The core of a ten-pole servo rotor is stacked from these sheets, 232 to a 116 mm core and 696,000 a year. It sits on a 24.04 mm knurled shaft seat with one straight key, 4 mm wide, whose top is 13.5 mm from the axis, and carries ten flat-backed magnets round it, 10 mm wide and 3.2 mm high, whose crowns must reach a radius of 20.5 mm. To cancel cogging the core is divided into four equal packs, each turned 1.5 degrees from the last; peak torque is 13 N m, and a wrap outside the magnets holds them against spinning off.

The four packs need four angles between key and magnets, but a second die would be wasteful. I put four keyways in one sheet, near poles 0, 3, 5 and 8, offset by 2.25, 0.75, -0.75 and -2.25 degrees from the pole's centre. Each pack goes on the key by a different one. A 1.5 mm hole marks the first keyway, so the fitter can tell the four apart.

The sheet is stamped from 0.5 mm electrical steel. Ten flats lie 17.3 mm from the axis, which puts the crowns at 20.5 mm. Each seat is 10.1 mm wide; the ribs left between them locate the magnets and are about 1.1 mm wide at the root, twice the sheet's thickness.

The 24 mm bore is a press fit on the seat. Keyways are 4.05 mm wide and reach 13.8 mm, clear of the key's top, with about 3.4 mm of steel left under the magnets.

The model, in FreeCAD:

```python
"""Rotor lamination."""

import math
import FreeCAD as App
import Part
from FreeCAD import Vector

LAMINATION_T = 0.5
POLES, RINGS, STAGGER = 10, 4, 1.5
ROTOR_BORE = 24
ROTOR_FLAT = 17.3
ROTOR_RIB_D = 37.4
RING_STAGGERS = [STAGGER * (ring - (RINGS - 1) / 2) for ring in range(RINGS)]
KEYED_POLES = (0, 3, 5, 8)  # each pack goes on the shaft's key by another of its four keyways, which gives it its stagger
KEYWAY_ANGLES = [360 / POLES * pole - stagger for pole, stagger in zip(KEYED_POLES, RING_STAGGERS)]
ROTOR_KEYWAY, INDEX_HOLE = (4.05, 13.8), (15.3, 1.5)  # width, reach; radius and diameter of the hole that marks the first keyway
MAGNET_SEAT_W = 10.1


def polar(radius, angle):
    return Vector(radius * math.cos(math.radians(angle)), radius * math.sin(math.radians(angle)), 0)


lamination = Part.makeCylinder(ROTOR_RIB_D / 2, LAMINATION_T)

# the ribs that stay between the flats locate the magnets
flat = Part.makeBox(3, MAGNET_SEAT_W, LAMINATION_T, Vector(ROTOR_FLAT, -MAGNET_SEAT_W / 2, 0))
for pole in range(POLES):
    lamination = lamination.cut(flat.rotated(Vector(0, 0, 0), Vector(0, 0, 1), 360 / POLES * pole))

lamination = lamination.cut(Part.makeCylinder(ROTOR_BORE / 2, LAMINATION_T))

keyway = Part.makeBox(ROTOR_KEYWAY[1], ROTOR_KEYWAY[0], LAMINATION_T, Vector(0, -ROTOR_KEYWAY[0] / 2, 0))
for angle in KEYWAY_ANGLES:
    lamination = lamination.cut(keyway.rotated(Vector(0, 0, 0), Vector(0, 0, 1), angle))

lamination = lamination.cut(Part.makeCylinder(INDEX_HOLE[1] / 2, LAMINATION_T, polar(INDEX_HOLE[0], 180 / POLES)))

result = lamination.removeSplitter()
Part.show(result)
```
